- Job: floor of a grapple saw head's frame. It ties two arm pivots and a toothed column to the slew plate behind, and carries the saw guard below.
- Datum: middle of the column's front face; x to the right, y to the rear, in mm.
- Column face: 140 wide, its back at y = 9.5.
- Pivot bosses with 66 mm spigots at (-300, 115) and (180, 115).
- Slew plate: upright, front face at y = 394.5; 400 wide at mid-height, 280 at deck level.
- A matching deck lies 300 above; side walls between them end near the slew plate.
- Guard: five M10 bolts at y = 284, x = -225, -115, -5, 105, 215. Lid: two M8 at (-260, 30), (40, 30); on the left its front edge runs from (-235, -28) to (-60, -10).
- Two 19 mm hoses and one 12 mm hose drop at (0, 364). A tool must reach a pin from below at (57.7, 233.1).
- Loads: 54 kN in the deck's plane at each pivot; a 14.7 kN stem. Stems landing beside the column must not skid.
- Outdoors; 80 a year.

The deck needs strength in its plane and a front edge that survives bark and grit. It is 9.53 mm wear steel, laser cut and bent twice. At a pivot, 54 kN on a 66 mm spigot gives 54,000 / (66 × 9.53) = 86 MPa, so the plate needs no doubler.

The front edge is a shallow vee, about 8° on the left and 12° on the right, with 13 teeth on the left and 7 on the right. It guides a stem toward the column and bites if the stem lands beside it. The left side is flatter because of the guard's lid: at 12° the lid would stand up to 15 mm ahead of the teeth from x = -215 to the column, and hold the stem off them. So the tooth roots run from (-332, -46) to (-74, -10), and the edge then steps back beside the column's face, 4 mm clear of it. At the tooth next to the column the lid's edge is at y = -11.9 and the tooth's tip at -15.7, so it stands 3.8 mm ahead of the lid; the others stand further ahead. With the line further forward, that tooth would hold a 400 mm stem off the column's own teeth. The deck above has the same edge, so that an upright stem meets both.

At the rear a flat tongue, 272 mm wide, butts against the slew plate. On each side of it a tab folds up 90° and lies flat on that plate. The tabs rise 149.5 mm, so they nearly meet those of the deck above and give the side walls something to end on. The bends have a 30 mm inside radius, about three thicknesses, because plate this hard cracks on tight bends.

A 92 × 32 mm slot passes the hoses, and a 40 mm hole lets a tool in to the pin.

The part in build123d (millimetres):

```python
"""Lower deck. x and y are the brief's; z = 0 is the deck's underside, 159.5 below the middle of the column's face."""

import math
from build123d import *

def sin(a): return math.sin(math.radians(a))


def cos(a): return math.cos(math.radians(a))


def tan(a): return math.tan(math.radians(a))


def polar(centre, r, a): return (centre[0] + r * cos(a), centre[1] + r * sin(a))


def heading(a, b): return math.degrees(math.atan2(b[1] - a[1], b[0] - a[0]))


T10 = 9.53
COARSE = {6: 1, 8: 1.25, 10: 1.5, 12: 1.75, 16: 2}
CLEAR = {6: 6.6, 8: 9, 10: 11, 12: 13.5, 16: 17.5}
FRAME_H = 300
FRAME_REAR, DECK_BEND_R = 385, 30
DECK_LEFT, TONGUE_HALF, NOTCH_HALF, NOTCH_Y = -388, 136, 152, 338  # a flat tongue between the decks' tabs
UNION_PORT_Y, DECK_SLOT = 364, (92, 32)  # for the saw's hoses
LEFT_PIVOT, RIGHT_PIVOT = (-300, 115), (180, 115)
COLUMN_W = 140
BOSS_SPIGOT = 66
FLAG_REACH = 52
FOOT_BOLTS = [(x, y) for x in (-93, 93) for y in (55, 150)]
LEVER = 170
LEVER_ANGLE = 136
LEVER_PIN = polar(RIGHT_PIVOT, LEVER, LEVER_ANGLE)
LEVER_FLAG_ANGLE = -10
PLATE_Y = FRAME_REAR + T10
GUARD_SCREWS = [(x, 284) for x in (-225, -115, -5, 105, 215)]
LID_SCREWS = [(-260, 30), (40, 30)]
Z = Vector(0, 0, 1)


def contour(*corners):
    """A closed outline. (x, y) is a corner, (x, y, r) a rounded one, ("via", x, y) a point on an arc between its neighbours."""
    spots = [Vector(*c[1:]) if c[0] == "via" else Vector(*c[:2]) for c in corners]
    path = []
    for k, c in enumerate(corners):
        if c[0] != "via" and len(c) == 3:
            a, b = (spots[k - 1] - spots[k]).normalized(), (spots[(k + 1) % len(spots)] - spots[k]).normalized()
            half = a.get_angle(b) / 2
            path += [(spots[k] + a * (c[2] / tan(half)), False), (spots[k] + (a + b).normalized() * (c[2] / sin(half) - c[2]), True), (spots[k] + b * (c[2] / tan(half)), False)]
        else:
            path.append((spots[k], c[0] == "via"))
    edges = []
    for k, (p, via) in enumerate(path):
        q, next_via = path[(k + 1) % len(path)]
        if via:
            edges.append(Edge.make_three_point_arc(path[k - 1][0], p, q))
        elif not next_via and (q - p).length > 1e-6:
            edges.append(Edge.make_line(p, q))
    face = Face(Wire(edges))
    return face if face.normal_at().Z > 0 else -face


def teeth(a, b, count, height):
    """Corners of flat-topped teeth on the right of the line from a to b."""
    step, way = math.dist(a, b) / count, heading(a, b)
    return [polar(polar(a, (k + f) * step, way), h, way - 90) for k in range(count) for f, h in ((0, 0), (0.28, height), (0.72, height))] + [b]


def holes(d, *centres):
    with Locations(*centres):
        Circle(d / 2, mode=Mode.SUBTRACT)


def slots(length, width, *centres, rotation=0):
    with Locations(*centres):
        SlotOverall(length, width, rotation=rotation, mode=Mode.SUBTRACT)


def turn(*profile, at=Plane.XY, mode=Mode.ADD):
    """Revolves a profile of (diameter, height) about the plane's normal."""
    section = Plane(at.origin, x_dir=at.x_dir, z_dir=-at.y_dir) * contour(*[(d / 2, z) for d, z in profile])
    revolve(section, Axis(at.origin, at.z_dir), mode=mode)


def facing(at, way):
    return Plane(Vector(at), z_dir=Vector(way))


def drilled(at, along, d, depth, through=False):
    return dict(at=tuple(at), along=tuple(along), d=d, depth=depth, through=through)


def tapped(at, along, size, length, through=False):
    """size: a metric coarse diameter, or (diameter, pitch)."""
    major, pitch = size if isinstance(size, tuple) else (size, COARSE[size])
    core = round(major - pitch + 0.01, 1) if major < 14 else round(2 * (major - pitch)) / 2
    return dict(drilled(at, along, core, length if through else length + 3.5 * pitch, through), tap=major, pitch=pitch, length=length)


def drill(*bores):
    for b in bores:
        tip = 0 if b["through"] or b.get("flat") else b["d"] / 2 / tan(59)
        thread = [(b["tap"], 0), (b["tap"], b["length"])] if "tap" in b else [(b["d"], 0)]
        core = [] if "tap" in b and b["through"] else [(b["d"], thread[-1][1]), (b["d"], b["depth"])]
        turn((0, 0), *thread, *core, (0, b["depth"] + tip), at=facing(b["at"], b["along"]), mode=Mode.SUBTRACT)


def down(size, spots, t):
    """Tapped holes right through a plate."""
    return [tapped((*p, t), -Z, size, t, True) for p in spots]


def allowance(angle, r, t):
    return math.radians(abs(angle)) * (r + k_factor(r, t) * t)


def k_factor(r, t):
    return 0.38 if r <= t else 0.43 if r <= 3 * t else 0.5


def bend(a, b, angle, r, t):
    return {"from": a, "to": b, "angle": angle, "radius": r, "k": k_factor(r, t)}


def fold(blank, t, base, bends):
    """Folds a flat blank along its bend lines."""
    zones = []
    for b in bends:
        p, q = Vector(b["from"]), Vector(b["to"])
        half = Z.cross(q - p).normalized() * (allowance(b["angle"], b["radius"], t) / 2)
        zones.append((b, p, q, half, contour(*[(v.X, v.Y) for v in (p - half, q - half, q + half, p + half)])))
    flats, solids = list(blank.cut(*[z[-1] for z in zones]).faces()), []

    def grow(face, place):
        flats.remove(face)
        solids.append(place * Solid.extrude(face, Z * t))
        for zone in [z for z in zones if z[-1].distance_to(face) < 1e-4 and face.distance_to(Edge.make_line(z[1] + (z[2] - z[1]) * 0.01, z[2] - (z[2] - z[1]) * 0.01)) < z[3].length + 1e-4]:
            zones.remove(zone)
            b, p, q, half, strip = zone
            out = half if face.distance_to(Edge.make_line(p - half, q - half)) < 1e-4 else -half
            along = (q - p).normalized()
            axis = Axis(p - out + Z * (t + b["radius"] if b["angle"] > 0 else -b["radius"]), out.cross(Z) * b["angle"])
            for piece in blank.intersect(strip).faces():
                reach = [(Vector(v) - p).dot(along) for v in piece.vertices()]
                u, v = p - out + along * min(reach), p - out + along * max(reach)
                solids.append(place * Solid.revolve(Face(Wire.make_polygon([u, v, v + Z * t, u + Z * t])), abs(b["angle"]), axis))
            swing = Location(axis.position) * Location((0, 0, 0), axis.direction, abs(b["angle"])) * Location(-axis.position - out * 2)
            for leg in [f for f in flats if f.distance_to(Edge.make_line(p + out + along * 0.1, q + out - along * 0.1)) < 1e-4]:
                grow(leg, place * swing)

    grow(next(f for f in flats if f.is_inside((*base, 0))), Location())
    add(solids[0].fuse(*solids[1:], tol=1e-4).clean())


def flag_outline(grow=0):
    """A pin's flag; its screw lies toward -x."""
    screw, large, small = (-FLAG_REACH, 0), 36 + grow, 13 + grow
    lean = math.degrees(math.asin((large - small) / FLAG_REACH))
    return contour(polar((0, 0), large, 90 + lean), polar(screw, small, 90 + lean), ("via", -FLAG_REACH - small, 0), polar(screw, small, -90 - lean), polar((0, 0), large, -90 - lean), ("via", large, 0))


def flat_deck(way):
    """Both decks have one outline: a serrated vee in front; at the rear a tongue, and two tabs that fold toward the other deck, all welded to the slew plate."""
    start, arc = FRAME_REAR - DECK_BEND_R, allowance(90, DECK_BEND_R, T10)
    end, half = start + arc + FRAME_H / 2 - DECK_BEND_R - 0.5, COLUMN_W / 2
    notch = [(NOTCH_HALF, end), (NOTCH_HALF, NOTCH_Y, 7), (TONGUE_HALF, NOTCH_Y, 7), (TONGUE_HALF, PLATE_Y)]
    with BuildSketch() as s:
        # The left teeth stand ahead of the guard's lid; the edge steps back beside the column's face
        add(contour((DECK_LEFT, -38, 8), *teeth((-332, -46), (-half - 4, -10), 13, 5), (-half - 4, T10, 3), *teeth((half + 4, T10), (212, -20), 7, 5), (250, 0, 30), (250, 325, 20), (232, start - 2),
                    (232, end), *notch, *[(-c[0], *c[1:]) for c in notch[::-1]], (-218, end), (-218, start - 2), (DECK_LEFT, 165, 20)))
        holes(BOSS_SPIGOT + 0.4, LEFT_PIVOT, RIGHT_PIVOT)
        if way < 0:  # only in the deck above
            add(Pos(*LEVER_PIN) * Rot(0, 0, LEVER_FLAG_ANGLE - 180) * flag_outline(2), mode=Mode.SUBTRACT)  # way in for the lever pin
            holes(CLEAR[16], *FOOT_BOLTS)
            slots(130, 64, (0, 322))  # way in to the hoses' upper ends
        else:
            holes(40, LEVER_PIN)  # way in for the lever pin's screw
            slots(*DECK_SLOT, (0, UNION_PORT_Y))
            holes(CLEAR[10], *GUARD_SCREWS)
    return s.sketch, T10, (0, 100), [bend((a, start + arc / 2), (b, start + arc / 2), 90 * way, DECK_BEND_R, T10) for a, b in ((-218, -NOTCH_HALF), (NOTCH_HALF, 232))]


LOWER_DECK_HOLES = down(8, LID_SCREWS, T10)
flat = flat_deck(1)
bores = LOWER_DECK_HOLES

with BuildPart() as part:
    fold(*flat)
    drill(*bores)

result = part.part
```
